Join a helicopter-shaped cabin to its tail fin with a slim round boom. Datum: boom axis at the cabin's rear end, x rearward, z up.

The cabin there is an open cone of two 1 mm plastic half-shells, closed round your part and bonded to it. Outside sizes, corners well rounded: at x = 0 from z = -39 to 48, 81 mm wide low and 63 mm high up; at x = -40 from z = -72 to 72, 117 and 78 mm wide. Keep forward of x = -43 free.

The fin starts at x = 222 with a round face of 54 mm. It has a socket of 50 mm bore, 16 mm deep, with a key at the top: 4 mm wide, 1.5 mm high, 9 to 14 mm in from the mouth. The fin must stand upright.

Worst load: 20 N in any direction at the tail's end, x = 422. Outdoors, dry; it must match the body's colour; as light as possible. 30 a year.

A tapered cone inside the shells, a round boom and a keyed joint make an awkward shape for any mould. At 30 a year I sinter it in nylon, PA12, as one hollow piece. Both ends are open so the powder comes out. It is then filled and painted.

The front is a plug about 35 mm long that follows the cone 0.2 mm inside the skin, so the two shells close on it with glue. A 2 mm collar covers their cut ends.

The boom tapers from 60 to 54 mm with a 1 mm wall. At its root the load gives 20 N x 420 mm / 2,690 mm³ = 3 MPa. The weak place is the flat collar, where force must step from round boom to wider plug. Two crossed webs, 1.2 mm thick, run through it and carry the load past.

The spigot is 49.6 mm across, which leaves 0.2 mm of glue all round. A slot 4.4 mm wide at its top takes the key and sets the fin upright.

CAD program (CadQuery, mm):

```python
"""Tail boom. Here x runs forward, against the brief's; the brief's datum lies at x = -305, z = 166."""

import math
import cadquery as cq


def cos(degrees):
    return math.cos(math.radians(degrees))


def tan(degrees):
    return math.tan(math.radians(degrees))


GLUE = 0.1
SKIN = 1
SIDE = 122
LEAN = 6
BAY = 132
DRAFT = 3  # the belly falls and the roof rises to the seam
MIDSHIP = (5, 300, SIDE, LEAN, 7, 10)
REAR = [(-BAY, *MIDSHIP), (-158, 6, 291, 118, 6.5, 8, 11), (-188, 15, 277, 107, 8, 10, 12), (-225, 51, 258, 90, 9, 14, 14),
        (-265, 94, 238, 72, 8, 26, 24), (-305, 127, 214, 54, 6, 60, 44)]
TAIL_T, TAIL_Z, BOOM_D, BOOM_END, COLLAR_T, SPIGOT_L, KEY_W = 1, 166, (60, 54), -527, 2, 16, 4
WEB_L, WEB_T = 50, 1.2


def even(rows, count):
    """Rows at even steps, on curves that start parallel to the axis, pass through the given ones and never overshoot."""
    steps = [math.hypot(b[0] - a[0], max(abs(v - u) for u, v in zip(a[1:4], b[1:4]))) for a, b in zip(rows, rows[1:])]
    rates = [[(v - u) / h for u, v in zip(a, b)] for a, b, h in zip(rows, rows[1:], steps)]
    first = [rates[0][0], *(0 for r in rates[0][1:])]
    slopes = [first, *([2 * p * q / (p + q) if p * q > 0 else 0 for p, q in zip(a, b)] for a, b in zip(rates, rates[1:])), rates[-1]]
    out = []
    for i in range(count):
        s, k = i * sum(steps) / (count - 1), 0
        while k < len(steps) - 1 and s > steps[k]:
            s, k = s - steps[k], k + 1
        t, h = s / steps[k], steps[k]
        weights = ((1 + 2 * t) * (1 - t) ** 2, t * t * (3 - 2 * t), t * (1 - t) ** 2 * h, t * t * (t - 1) * h)
        out.append([sum(w * v for w, v in zip(weights, values)) for values in zip(rows[k], rows[k + 1], slopes[k], slopes[k + 1])])
    return out


def blend(start, corner, end, fullness=0.55):
    return cq.Edge.makeBezier([start, start + (corner - start) * fullness, end + (corner - end) * fullness, end])


def cabin_outline(keel, crown, width, lean, chine, shoulder, inset):
    """The cabin across: belly, chine, flat side, shoulder and roof."""
    keel, crown, width = keel + inset[0], crown - inset[1], width - inset[2] / cos(lean)
    rise, slope = tan(DRAFT), tan(lean)
    low, high = (width - keel * slope) / (1 + rise * slope), (width - crown * slope) / (1 - rise * slope)
    bottom, bilge = cq.Vector(0, keel, 0), cq.Vector(low, keel + low * rise, 0)
    top, eave = cq.Vector(0, crown, 0), cq.Vector(high, crown - high * rise, 0)
    side, less = eave - bilge, inset[2] * 0.8
    a = bilge + (bottom - bilge).normalized() * (low * chine / 100 - less)
    b = bilge + side.normalized() * (side.Length * chine / 200 - less)
    c = eave - side.normalized() * (side.Length * shoulder / 200 - less)
    d = eave + (top - eave).normalized() * (high * shoulder / 100 - less)
    half = [cq.Edge.makeLine(bottom, a), blend(a, bilge, b), cq.Edge.makeLine(b, c), blend(c, eave, d), cq.Edge.makeLine(d, top)]
    return cq.Wire.assembleEdges(half + [e.mirror("YZ") for e in half[::-1]])


def cabin_sections(rows, depth):
    """Sections at that depth under the skin."""
    rows, wires = even(rows, 26), []
    for k, (x, *row) in enumerate(rows):
        a, b = rows[max(k - 1, 0)], rows[min(k + 1, len(rows) - 1)]
        waist = b[3] - a[3] - (tan(b[4]) - tan(a[4])) * (row[0] + row[1]) / 2
        slopes = [math.degrees(math.atan2(abs(change), abs(b[0] - a[0]))) * (k > 0) for change in (b[1] - a[1], b[2] - a[2], waist)]
        place = cq.Location(cq.Plane(origin=(x, 0, 0), xDir=(0, 1, 0), normal=(1, 0, 0)))
        wires.append(cabin_outline(*row, [depth / cos(s) for s in slopes]).moved(place))
    return wires


def turned(points):
    """A solid turned about the boom's axis."""
    return cq.Workplane("XY", origin=(0, 0, TAIL_Z)).polyline(points).close().revolve(360, (0, 0, 0), (1, 0, 0))


root, spigot = REAR[-1][0], BOOM_D[1] / 2 - 2 * TAIL_T - 2 * GLUE
bore = spigot - 1.4 * TAIL_T
webs = cq.Workplane("XY", origin=(root, 0, TAIL_Z))
room = (
    cq.Workplane(obj=cq.Solid.makeLoft(cabin_sections(REAR, SKIN + 2 * GLUE + 1.2 * TAIL_T)[-6:]))
    .union(turned([(root, BOOM_D[0] / 2 - TAIL_T), (BOOM_END + 5, BOOM_D[1] / 2 - TAIL_T), (BOOM_END + 2, bore),
                   (BOOM_END - SPIGOT_L, bore), (BOOM_END - SPIGOT_L, 0), (root, 0)]))
    .cut(webs.box(WEB_L, WEB_T, 2 * SIDE, combine=False))  # crossed webs take a knock on the tail past the flat collar
    .cut(webs.box(WEB_L, 2 * SIDE, WEB_T, combine=False))
)

collar = cq.Solid.extrudeLinear(cabin_sections(REAR, 0)[-1], [], cq.Vector(-COLLAR_T, 0, 0))
part = (
    cq.Workplane(obj=cq.Solid.makeLoft(cabin_sections(REAR, SKIN + 2 * GLUE)[-6:]))  # plug, glued between the shells
    .union(cq.Workplane(obj=collar))
    .union(turned([(root - COLLAR_T, BOOM_D[0] / 2), (BOOM_END, BOOM_D[1] / 2), (BOOM_END, spigot),
                   (BOOM_END - SPIGOT_L + 0.5, spigot), (BOOM_END - SPIGOT_L, spigot - 0.5),
                   (BOOM_END - SPIGOT_L, 0), (root - COLLAR_T, 0)]))
    .cut(room)
    .cut(cq.Workplane("XY", origin=(BOOM_END - SPIGOT_L, 0, TAIL_Z + spigot))
         .box(SPIGOT_L, KEY_W + 4 * GLUE, 6))  # keyway that sets the fin upright
)

result = part
```
